- A robot's motor cable (20 mm), signal cable (12 mm) and air hose (12 mm) must cross a brush-sealed slot in the covers of its floor track. They travel with the carriage at up to 2 m/s, so the bristles would rub on them all day.
- The slot runs from 336 to 398 above the floor.
- Alongside lies a solid arm, 40 thick, from 341 to 381, reaching inward 293 from the carriage's side plate. Its side has three M8 threads at 41, 151 and 261 from that plate.
- The side plate has an opening 134 long for the lines, beside the arm.
- A plough of 2 mm steel sheet lies over the arm and the lines' passage. Its ramps lift the bristles, and let them down again.
- A steel bracket for the end of the energy chain is welded under the inner end.
- Sixty a year.

The lines need a closed passage, so that bristles slide over steel and not over cable. Standard rectangular tube gives that with one saw cut: 120 x 40 x 3, S235, 285 long.

Its 40 mm height equals the arm's, so the two make one flat seat for the plough, over which the brushes slide. Inside, 114 x 34 holds the 20 mm cable and both 12 mm lines side by side. The 120 width fits the 134 opening, and the outer mouth ends 6 mm short of the side plate.

The tube is bolted through its narrow wall to the arm. Three 9 mm holes take the M8 screws, and 15 mm holes in the opposite wall let screw and key pass, so no flange is needed in the slot.

The 3 mm wall is thick enough to weld the chain's bracket to. The tube is tumbled to take the burrs off its mouths, where the cables bend, and blackened after welding.

CAD program (FreeCAD, mm):

```python
"""Cable duct. Leads the robot's cables through the slot, from the chain's end to the opening in the side plate. Its mouths are deburred.
x = 0 is the middle of the carriage, and the side plate's inner face lies at x = -391. y = 0 and z = 0 are the middle of the duct, 361 above the floor; the arm lies on its -y side."""

import FreeCAD as App
import Part
from FreeCAD import Vector

CLEAR = {3: 3.6, 4: 4.5, 5: 5.5, 6: 6.6, 8: 9, 10: 11, 12: 13.5, 16: 17.5}
ARM_T = 40
PASS_W, PASS_WALL, PASS_R, PASS_OUT, PASS_IN, PASS_SCREWS = 120, 3, 6, -385, -100, (-350, -240, -130)  # the cable duct beside the arm
AWAY = Vector(0, 1, 0)
NEAR = Vector(0, -1, 0)


def rounded_bar(width, height, radius):
    """A bar along x, as long as the duct, with its four long edges rounded."""
    bar = Part.makeBox(PASS_IN - PASS_OUT, width, height, Vector(PASS_OUT, -width / 2, -height / 2))
    return bar.makeFillet(radius, [e for e in bar.Edges if e.BoundBox.XLength > 1])


duct = rounded_bar(PASS_W, ARM_T, PASS_R)
duct = duct.cut(rounded_bar(PASS_W - 2 * PASS_WALL, ARM_T - 2 * PASS_WALL, PASS_R - PASS_WALL))

holes = []
for x in PASS_SCREWS:
    holes.append(Part.makeCylinder(CLEAR[8] / 2, PASS_R, Vector(x, -PASS_W / 2, 0), AWAY))
    holes.append(Part.makeCylinder(15 / 2, PASS_R, Vector(x, PASS_W / 2, 0), NEAR))  # the screws and their key pass here
duct = duct.cut(holes)

result = duct
Part.show(result)
```
